Staff take this guard off by hand to clean hair from a robot vacuum's brush. Datum is the brush axis, y rearward, z up; the brush is 38 mm in diameter and 144 long.

The guard closes the brush hood's flat underside at z -12.5, x ±76. The hood has four ledges, 8 mm wide, at x ±42. Their outer edges are at y ±26, and their tops slope down outward, at z -6 where y is 25.5. At the +x end a bearing block's 17 mm flange, x 74.6 to 76, drops out unless something holds it up. Behind the brush a rubber lip, 144 long, is glued on between y 16 and 22.

The unit weighs 3 N and swings about a pivot 49 mm ahead of the brush. It should sink until the brush tips bend 1 mm, and no further. The chassis opening ends at y ±33. Grit and small sills. 30,000 a year.

The guard is a frame 151.6 x 58 x 2 mm round a 145 x 31 mm opening, moulded in ABS. At the frame's top face the brush still reaches 14.3 mm to each side of its axis, and the opening clears it by 1.2 mm. Behind the opening there is flat room for the lip, and the front edge is bevelled to ride up on small sills.

Two skids beside the brush's ends set the depth. They reach 17.7 mm below the axis, 1.3 mm short of the tips, at up to 15 mm behind it. As the unit swings, the skids sink 64 parts for the brush's 49, so they land when the tips have bent 1.3 x 49 / 64 = 1 mm.

Four hooks, 6 mm wide, catch the ledges by 0.5 mm, and the slope lets them go at a firm pull. A window under each hook lets the mould form its catch without a slide. A tab at the +x end stands 0.1 mm under the bearing flange and holds the roller in. It also keeps the guard from sliding toward +x. Without it only the brush itself would do so: within 1 mm the opening's end would rub on its soft blades and bristles, and if they gave way, the hooks would be off their ledges after 7 mm. A tab 12 mm wide would hold the roller but not stop the guard, as it would pass through the bearing block's slot in the hood's end plate, which is about 15 mm wide there. So the tab is 18 mm wide, y ±9, and meets the end plate, 0.2 mm away at x 76, by 1.5 mm on each side of the slot, before the opening's end reaches the brush, 0.5 mm away.

The model, in CadQuery:

```python
"""Brush guard."""

import math
import cadquery as cq

THIN = 2
DRAFT = 0.6
SHUT_OFF = 3
BRUSH_D = 38
BRUSH_HALF = 76
ROLLER_HALF = 72
BRUSH_Z = BRUSH_D / 2
GUARD_SKID = [(-23, -14.5), (7, -17.7), (15, -17.7), (26, -14.5)]
BRUSH_SILL = -12.5
GUARD_HOOK_X, GUARD_HOOK_W, GUARD_HALF, GUARD_CATCH = 42, 6, 26, 6.5
BLOCK_FLANGE_D = 17

SIDE_VIEW = "YZ"  # sketch in (y, z), heights along x


def guard_windows():
    y0, y1 = GUARD_HALF - 1.3, GUARD_HALF + 0.15
    height = catch - under
    spread = 2 * height * math.tan(math.radians(SHUT_OFF))  # the windows are widest at the underside
    return (
        cq.Workplane("XY", origin=(0, 0, under))
        .rarray(2 * GUARD_HOOK_X, y0 + y1, 2, 2)
        .rect(GUARD_HOOK_W + 0.3 + spread, y1 - y0 + spread)
        .extrude(height, taper=SHUT_OFF)
    )


under, catch = BRUSH_SILL - THIN, BRUSH_SILL + GUARD_CATCH + 0.05

guard = (
    cq.Workplane(SIDE_VIEW)
    .polyline([(-GUARD_HALF - 3, BRUSH_SILL), (-GUARD_HALF - 2.9, BRUSH_SILL - 0.8), (-GUARD_HALF + 3, under), (GUARD_HALF + 2.9, under), (GUARD_HALF + 3, BRUSH_SILL)])
    .close()
    .extrude(BRUSH_HALF - 0.2, both=True)
)
opening = (
    cq.Workplane("XY", origin=(0, 0, under))
    .box(2 * ROLLER_HALF + 1, 31, THIN, centered=(True, True, False))
    .edges("|Z")
    .fillet(2)
)
guard = guard.cut(opening)

skid_profile = cq.Workplane(SIDE_VIEW).polyline(GUARD_SKID).close().extrude(BRUSH_HALF, both=True)
skids = (
    cq.Workplane("XY", origin=(0, 0, under))
    .pushPoints([(BRUSH_HALF - 1.9, 0), (-BRUSH_HALF + 1.9, 0)])
    .rect(2, 2 * GUARD_HALF + 2)
    .extrude(-BRUSH_Z - under, taper=2)
    .intersect(skid_profile)
)
guard = guard.union(skids)

hook = (
    cq.Workplane(SIDE_VIEW)
    .polyline([(GUARD_HALF - 0.5, BRUSH_SILL - 1), (GUARD_HALF + 1.7, BRUSH_SILL - 1), (GUARD_HALF + 1.15, catch + 2.4), (GUARD_HALF + 0.4, catch + 2.4), (GUARD_HALF - 0.5, catch + 0.4)])
    .close()
    .extrude(GUARD_HOOK_W / 2, both=True)
)
hooks = hook.union(hook.mirror("XZ"))
for x in (GUARD_HOOK_X, -GUARD_HOOK_X):
    guard = guard.union(hooks.translate((x, 0, 0)))
guard = guard.cut(guard_windows())

# holds the bearing block up, and stops against the end plate beside its slot
stop = (
    cq.Workplane("XY", origin=(BRUSH_HALF - 0.95, 0, BRUSH_SILL))
    .rect(1.5, 18)
    .extrude(-BLOCK_FLANGE_D / 2 - 0.1 - BRUSH_SILL, taper=DRAFT)
)
guard = guard.union(stop)

result = guard
```
